The metering piston of a photoresist pump is hollow, and a soft PTFE diaphragm rides on it. We need the piece that closes the piston and holds the diaphragm, 1,500 a year. Sizes in mm on the axis; z 0 is the floor of a cup in the piston's top, z points to the diaphragm.

Piston: the cup is 36 across and 7.8 deep; below its floor is an M30x1 thread, 7 deep.

Diaphragm: its crown, 1.5 thick, must lie at z 6.5 and be backed against 172 kPa. Its collar is 35 outside and 6 long, with an M32x1 inside thread in the lower 4.5.

Drive: a ball nut, 16 across, reaches up to z −2.55. Its three screw heads reach z −6.05 and are tightened first, from above. The ball screw, 8 across, comes up to z 5.45 at the piston's lowest point.

This side stays dry.

The cap is a stepped disc with two fine threads, turned from 303 stainless steel, which cuts cleanly. Both threads are made in one chucking, so that the diaphragm sits true to the piston.

Its face at z 6.5 carries 0.172 × 735 = 126 N from the diaphragm's crown. The M32 x 1 thread ends at z 5; above it a nose 30.6 across fits the unthreaded part of the collar.

The M30 x 1 stud is 5.5 long and ends 0.55 above the screw heads. A bore of 17 clears the ball nut, and a hole of 9 lets the ball screw rise inside the cap. The hole goes right through, and the screw's tip stays 1.05 below the diaphragm. Over it the crown spans alone, at about 0.75 × 0.172 × (4.5/1.5)² = 1.2 MPa.

Only 2 mm remain between cap and cup, too little for a spanner. Two holes of 2.5 in the face take a pin spanner.

The part in OpenSCAD (millimetres):

```openscad
// Piston cap. z = 0 is its shoulder, which a pin spanner draws down on the piston once the ball nut's screws are tight.

$fn = 96;
eps = 0.01;

PITCH = 1;  // M30 fine
RELIEF = 1.6;  // groove into which a thread runs out
ROLL_EDGE = 0.5;
CAP_D = 32;
CAP_L = 6.5;
CAP_NOSE = 1.5;
STUD_D = 30;
STUD_L = 5.5;
CAP_PINS = [[-11.5, 0], [11.5, 0]];
CAP_PIN = [2.5, 3];  // diameter, depth
BALL_NUT_D = 16;
SCREW_D = 8;

thread = 0.7 * PITCH;  // depth of the stud's thread
stud_root = STUD_D / 2 - thread;
root = CAP_D / 2 - 0.7;
crest = CAP_L - CAP_NOSE;

// A drilled hole with its point, down from z = 0.
module drill(d, depth) {
    rotate_extrude()
        polygon([[0, -depth - 0.3 * d], [d / 2, -depth], [d / 2, eps], [0, eps]]);
}

// The threaded stud with its relief groove, and the head above it.
module body() {
    rotate_extrude()
        polygon(concat(
            [
                [0, -STUD_L],
                [stud_root, -STUD_L],
                [STUD_D / 2, -STUD_L + thread],
                [STUD_D / 2, -RELIEF],
                [stud_root, -RELIEF],
                [stud_root, 0],
                [CAP_D / 2, 0],
                [CAP_D / 2, crest - 0.7],
                [root, crest]
            ],
            [for (a = [0 : 7.5 : 90])
                [root - ROLL_EDGE + ROLL_EDGE * cos(a), CAP_L - ROLL_EDGE + ROLL_EDGE * sin(a)]],
            [[0, CAP_L]]
        ));
}

difference() {
    body();

    // for the ball nut
    translate([0, 0, -STUD_L - eps])
        cylinder(d = BALL_NUT_D + 1, h = 3.5 + eps);

    // for the screw's tip
    translate([0, 0, -STUD_L - eps])
        cylinder(d = SCREW_D + 1, h = CAP_L + STUD_L + 2 * eps);

    for (p = CAP_PINS)
        translate([p[0], p[1], CAP_L])
            drill(CAP_PIN[0], CAP_PIN[1]);
}
```
